Under a drone's hopper, a spinning plate has to throw granules at least 3.5 m to each side from 3 m up.

Heights in mm from the motor's face, which looks down:
- The motor's bell is 42 across and rises from 0 to 20.5. Its face has four M3 threads on an 18 circle and a 6 mm spigot, 4 long.
- Motor: 1,300 rpm at most, 0.25 N m.
- Granules up to 6 mm fall in two streams, 26 to 55 from the axis, at up to 0.18 kg/s.
- A guard plate lies above at +27, with screw heads down to +24 at 70 from the axis. Behind and on one side it has skirts, 82 from the axis, that hang as low as -2.
- The ground is at -36; stay 25 clear of it.
- Skid sleeves, 302 to each side, reach up to +19. Granules should pass over them.
- Abrasive, salty, wet.
- 120 a year.

Granules scour the plate, and its thin vanes must balance, so it is moulded in glass-filled nylon. The sprue stands in the middle, which fills it evenly, and the 6.2 mm pilot bore is drilled there afterwards.

At 156 mm diameter and 1,300 rpm the rim runs at 10.6 m/s. A fall of 3 m lasts 0.78 s, so a granule could go 8 m without air drag; the real throw is to be tested. The heaviest flow takes 0.15 N m.

The floor is flat to 36 mm radius, then rises at 10 degrees. Granules leave at about +6 and must climb to +19 over 224 mm, in which they also drop 2.2 mm: that takes 3.9 degrees. The dish should give some 5.

Eight vanes, 3 mm thick, start 25 mm from the axis, clear of the bell. Their tops at +19 leave 5 mm to the screw heads. The rim runs 4 mm inside the guard's skirts, which is less than a 6 mm granule; the test of the throw must also show that none jam there. The floor is 2.4 mm thick, the hub 4 mm.

The model, in CadQuery:

```python
"""Spreading disc; z is measured from the ground, and the motor's face is at z = 36."""

import math
import cadquery as cq

CLEAR = {2.9: 3.2, 3: 3.4, 3.5: 3.9, 4: 4.5, 5: 5.5, 6: 6.6}
BOX_DRAFT = 0.5


def tan(degrees):
    return math.tan(math.radians(degrees))


def polar(radius, degrees):
    return radius * math.cos(math.radians(degrees)), radius * math.sin(math.radians(degrees))


DISC_D, DISC_Z, DISC_T, DISC_HUB, VANES, VANE_TOP = 156, 32, 2.4, 36, 8, 55
VANE_T, DISC_BORE = 3, 6.2
DISH_FROM, DISH = 36, 10  # the dished floor throws 5 degrees upward, over the skids and their sleeves
DISC_SCREWS = [polar(9, 45 + 90 * k) for k in range(4)]
DRAFT = 1
INSIDE_R = 1.2


def at_vane_root(edge):
    """True for the edges where a vane meets the top of the dished floor."""
    centre = edge.Center()
    r = math.hypot(centre.x, centre.y)
    floor_z = DISC_Z + DISC_T + max(0, r - DISH_FROM) * tan(DISH)
    between_vanes = edge.geomType() == "CIRCLE" and edge.radius() > VANE_T
    return 24 < r < DISC_D / 2 - 1.5 and abs(centre.z - floor_z) < 0.5 and not between_vanes


def disc_moulding():
    rim, rim_z = DISC_D / 2, DISC_Z + (DISC_D / 2 - DISH_FROM) * tan(DISH)

    vane_length = rim - 1.5 - 25
    vane_outline = cq.Sketch().rect(vane_length, VANE_T).vertices().fillet(1)
    vane_side = (
        cq.Workplane("XZ")
        .polyline([(24, DISC_Z + 1), (DISH_FROM, DISC_Z + 1), (rim, rim_z + 1),
                   (rim, VANE_TOP), (DISH_FROM, VANE_TOP), (24, DISC_Z + 7)])
        .close()
        .extrude(VANE_T, both=True)
    )
    vane = (
        cq.Workplane("XY", origin=(25 + vane_length / 2, 0, DISC_Z))
        .placeSketch(vane_outline)
        .extrude(VANE_TOP - DISC_Z, taper=BOX_DRAFT)
        .intersect(vane_side)
    )

    profile = (
        cq.Sketch()
        .polygon([(0, DISC_Z), (DISH_FROM, DISC_Z), (rim, rim_z),
                  (rim - DISC_T * tan(DRAFT), rim_z + DISC_T), (DISH_FROM, DISC_Z + DISC_T),
                  (22, DISC_Z + DISC_T), (21, DISC_HUB), (0, DISC_HUB), (0, DISC_Z)])
        .vertices(cq.selectors.NearestToPointSelector((DISH_FROM, DISC_Z + DISC_T, 0)))
        .fillet(20)
        .reset()
        .vertices(cq.selectors.NearestToPointSelector((22, DISC_Z + DISC_T, 0)))
        .fillet(INSIDE_R)
        .reset()
    )
    disc = cq.Workplane("XZ").placeSketch(profile).revolve(360, (0, 0, 0), (0, 1, 0))
    for k in range(VANES):
        disc = disc.union(vane.rotate((0, 0, 0), (0, 0, 1), k * 360 / VANES))
    disc = disc.edges().filter(at_vane_root).fillet(INSIDE_R)

    screws = (
        cq.Workplane("XY", origin=(0, 0, DISC_Z))
        .pushPoints(DISC_SCREWS)
        .circle(CLEAR[3] / 2)
        .extrude(DISC_HUB - DISC_Z)
    )
    return disc.cut(screws)


bore = cq.Workplane("XY", origin=(0, 0, DISC_Z - 1)).circle(DISC_BORE / 2).extrude(DISC_HUB - DISC_Z + 2)

result = disc_moulding().cut(bore)
```
